You are designing the right half of the case round a toy tank's camera lift. The left half is done. Datum: the ground, midway between the axles; positions are (y to the tail, z up), and x is the distance from the middle joint.

- Fixed in the left half are 2 mm pins at (25.5, 36.5) for the arm and (29.5, 42.5) for its link, ending at x = 7.9, and 1.5 mm gear pins at (36.5, 24.2), (26.3, 18.9) and (16.6, 21.3), ending at 7.2. Gears and hubs reach x = 5.8. The arm swings out at the top.
- The motor, 10 x 8 x 15 mm with a 3.5 mm nose, lies along y at z = 30.3 with its face at y = 8.2.
- Two 1.7 x 10 mm screws enter from this side at (11.4, 12.2) and (44.8, 12.2).
- The deck carries the unit at z = 41.4: a 1.4 mm peg at x = 12.5, y = 24, and a 2 mm screw at y = 28.5 that clamps 1.6 mm.
- A post stands at x = 7.8, y = 42.5; a track motor at x = 5.8, ahead of y = 7.6 and below z = 26.

The arm's gear pushes with 4 N, and a push on the head loads each lever pin with about 10 N. 100,000 a year.

Five pins must enter this half at once, and two mouldings never agree exactly. So only the arm's pin, which takes the most load, gets a close seat with 0.04 mm of play. It locates the half, and the other four seats have 0.16 mm. All are blind, so no pin can wander out.

I mould it in ABS, with a side wall of 1.3 mm and a rim of 1.15 mm. The inner face lies at x = 6, which leaves the gears 0.2 mm. The outer face is at 7.3 mm and passes the post by about 0.5 mm, and a 0.6 mm chamfer leads it in. The cup round the motor reaches only 5.3 mm, to clear the track motor.

The top is open for the arm. A cheek rises there to carry the two lever pins, and a wing reaches out from it over the deck's peg and screw, where it is 1.6 mm thick. The screw wells are sunk to 5 mm from the joint, so half of each 10 mm screw grips the left half.

The model, in FreeCAD:

```python
"""Right lift case. Here x runs to the tail, y up from the ground and z across the tank from the joint,
so the brief's (y, z) is (x, y). The half is built toward +z and mirrored to -z at the end."""

import math
import FreeCAD as App
import Part
from FreeCAD import Vector

THIN = 1.3
DRAFT = 0.7
CORNER_R = 0.6
CLEAR = 2.3
SMALL_CLEAR = 2
MODULE = 0.5
PINION = 10
WHEEL = 30
GEAR_PIN = 1.5
CLOSE_SEAT, FREE_SEAT = 0.04, 0.16  # play of the pins' free ends: one seat locates a case's second half, the others take up the mouldings' scatter
STAGE = MODULE * (PINION + WHEEL) / 2
ARM_PIVOT, LINK_OFFSET = (25.5, 36.5), (4, 6)
PIVOT_PIN = 2
PIVOT_SEAT = 8.2
LIFT_PIN_SEAT = 7.5
SECTOR = 56
CLUTCH_WHEEL = 36
WORM_WHEEL = 24
CLUTCH_WAY, IDLE_WAY, WORM_WAY = -48, 207.5, 166
WORM_PITCH_R = 3
CASE_IN, CASE_Y, CASE_Z = 6, (8.2, 48), (9, 35)
LIFT_MOTOR_SIZE = (10, 8, 15)
CASE_SCREWS = [(11.4, 12.2), (44.8, 12.2)]
CASE_SCREW_X = -5
WING_X, WING_Y, WING_Z, WING_PEG, WING_PEG_D = 15.2, (22.3, 32), (41.4, 43), (12.5, 24), 1.4  # the case hangs on the deck by two wings


def toward(start, length, angle):
    return start[0] + length * math.cos(math.radians(angle)), start[1] + length * math.sin(math.radians(angle))


LINK_PIVOT = (ARM_PIVOT[0] + LINK_OFFSET[0], ARM_PIVOT[1] + LINK_OFFSET[1])
CLUTCH_AT = toward(ARM_PIVOT, MODULE * (SECTOR + PINION) / 2, CLUTCH_WAY)
IDLE_AT = toward(CLUTCH_AT, MODULE * (CLUTCH_WHEEL + PINION) / 2, IDLE_WAY)
WORM_WHEEL_AT = toward(IDLE_AT, STAGE, WORM_WAY)
WORM_Z = WORM_WHEEL_AT[1] + MODULE * WORM_WHEEL / 2 + WORM_PITCH_R
COVER_SCREW = (12.5, 28.5)


def rod(start, end, d, end_d=None):
    """A cylinder or cone from start to end."""
    start = Vector(*start)
    way = Vector(*end) - start
    if end_d:
        return Part.makeCone(d / 2, end_d / 2, way.Length, start, way)
    return Part.makeCylinder(d / 2, way.Length, start, way)


def peg(tip, root, d):
    """A drafted round, d across at its tip."""
    return rod(tip, root, d, d + 2 * math.dist(tip, root) * math.tan(math.radians(DRAFT)))


def post(at, tip, root, d):
    """An upright drafted round at (x, y)."""
    return peg((*at, tip), (*at, root), d)


def seat(at, mouth, floor, d):
    """An upright blind seat for a pin, with its lead-in."""
    lead_in = mouth + math.copysign(0.3, floor - mouth)
    return [rod((*at, mouth), (*at, floor), d), rod((*at, mouth), (*at, lead_in), d + 0.5, d)]


def fin(x, y, tip, root, draft=DRAFT):
    """An upright drafted rib between pairs of limits, which hold at its tip."""
    (x0, x1), (y0, y1), more = sorted(x), sorted(y), abs(tip - root) * math.tan(math.radians(draft))
    wires = []
    for z, m in ((tip, 0), (root, more)):
        wires.append(Part.makePolygon([
            Vector(x0 - m, y0 - m, z), Vector(x1 + m, y0 - m, z), Vector(x1 + m, y1 + m, z),
            Vector(x0 - m, y1 + m, z), Vector(x0 - m, y0 - m, z)]))
    return Part.makeLoft(wires, True, True)


def case_outline(inset, z):
    (front, rear), (low, high) = CASE_Y, CASE_Z
    x0, x1, y0, y1 = front + inset, rear - inset, low + inset, high - inset
    up = Vector(0, 0, 1)
    return Part.Wire([
        Part.makeCircle(3 - inset, Vector(front + 3, low + 3, z), up, 180, 270),
        Part.makeLine(Vector(front + 3, y0, z), Vector(rear - 3, y0, z)),
        Part.makeCircle(3 - inset, Vector(rear - 3, low + 3, z), up, 270, 360),
        Part.makeLine(Vector(x1, low + 3, z), Vector(x1, high - 10, z)),
        Part.makeCircle(10 - inset, Vector(rear - 10, high - 10, z), up, 0, 90),
        Part.makeLine(Vector(rear - 10, y1, z), Vector(x0, y1, z)),
        Part.makeLine(Vector(x0, y1, z), Vector(x0, low + 3, z)),
    ])


def wing_holes():
    """The holes for the rear cover's screw and the deck's peg."""
    return [rod((y, WING_Z[0] - 0.2, x), (y, 60, x), d) for (x, y), d in ((COVER_SCREW, CLEAR), (WING_PEG, WING_PEG_D + 0.1))]


def motor_cup(grow):
    """The wall round the lift's motor."""
    wide, flat, long = LIFT_MOTOR_SIZE
    half = wide / 2 + grow - 0.07
    return fin((CASE_Y[0] - long - grow, CASE_Y[0] + 0.5), (WORM_Z - half, WORM_Z + half), flat / 2 + grow, 0)


wide, flat, long = LIFT_MOTOR_SIZE
front, outer = CASE_Y[0], CASE_IN + THIN
slope = math.tan(math.radians(DRAFT))

room = Part.makeLoft([case_outline(1.15, 0), case_outline(1.15 + CASE_IN * slope, CASE_IN)], True, True)
room = room.makeFillet(CORNER_R, [e for e in room.Edges if e.CenterOfMass.z > CASE_IN - 0.01])

cradle = fin((front - long - 0.05, front - 0.02), (WORM_Z - wide / 2 - 0.03, WORM_Z + wide / 2 + 0.03), flat / 2 + 0.03, -1)
cradle = cradle.makeFillet(CORNER_R, [e for e in cradle.Edges
                                      if e.CenterOfMass.z > flat / 2 + 0.02 and abs(e.CenterOfMass.y - WORM_Z) > 1])

case = Part.makeLoft([
    case_outline(0, 0),
    case_outline((outer - 0.6) * slope, outer - 0.6),
    case_outline(outer * slope + 0.6, outer),  # leads it in past the post
], True, True)
case = case.fuse(motor_cup(THIN)).removeSplitter()
case = case.cut(room)
case = case.cut(cradle)
case = case.cut(fin((front + 1.4, 41.5), (CASE_Z[1] - 3, 45), CASE_IN - 0.01, -1))  # open at the top, for the arm
case = case.cut(rod((front + 2, WORM_Z, 0), (front - 1, WORM_Z, 0), 3.54))
case = case.cut(Part.makeBox(4, 8, 3, Vector(front - long - 3, WORM_Z - 4, -1)))  # window for the motor's terminals

# The cheek that carries the pins of the arm and the link, and the wing that ties it to the deck
(y, z), start = LINK_PIVOT, WING_Y[0] - 0.1
corners = [(start, CASE_Z[1] - 2), (y + 6, CASE_Z[1] - 2), (y + 2.8, z + 3), (y - 3, z + 3), (start, WING_Z[1] + 0.4)]
cheek = Part.Face(Part.makePolygon([Vector(*p, CASE_IN) for p in corners + corners[:1]])).extrude(Vector(0, 0, THIN))
cheek = cheek.makeFillet(2, [e for e in cheek.Edges
                             if e.CenterOfMass.y > z + 2.9 and abs(e.CenterOfMass.z - CASE_IN - THIN / 2) < 0.01])
case = case.fuse(cheek).removeSplitter()
case = case.fuse(fin((WING_Y[0] + 0.1, WING_Y[1]), (WING_Z[0] + 0.04, WING_Z[1] - 0.04), WING_X, outer - 0.2, 0.55))
case = case.cut(wing_holes())

# Blind seats, which shut all pins in
for places, floor, pin, boss in (((ARM_PIVOT, LINK_PIVOT), PIVOT_SEAT, PIVOT_PIN, 4.6),
                                 ((CLUTCH_AT, IDLE_AT, WORM_WHEEL_AT), LIFT_PIN_SEAT, GEAR_PIN, 3.8)):
    case = case.fuse([post(at, floor + 0.8, outer - 0.3, boss) for at in places])
    for at in places:
        fit = CLOSE_SEAT if at == ARM_PIVOT else FREE_SEAT
        for tool in seat(at, CASE_IN - 0.02, floor, pin + fit):
            case = case.cut(tool)

# The screw posts, turned so that their seams lie inside the wall
case = case.fuse([post(at, 0, CASE_IN + 0.2, 5).rotated(Vector(*at, 0), Vector(0, 0, 1), -90) for at in CASE_SCREWS])
case = case.removeSplitter()
for at in CASE_SCREWS:
    case = case.cut(post(at, outer, 0, SMALL_CLEAR - 0.1))
    case = case.cut(post(at, -CASE_SCREW_X, outer, 3.5))

result = case.removeSplitter().mirror(Vector(0, 0, 0), Vector(0, 0, 1))
Part.show(result)
```
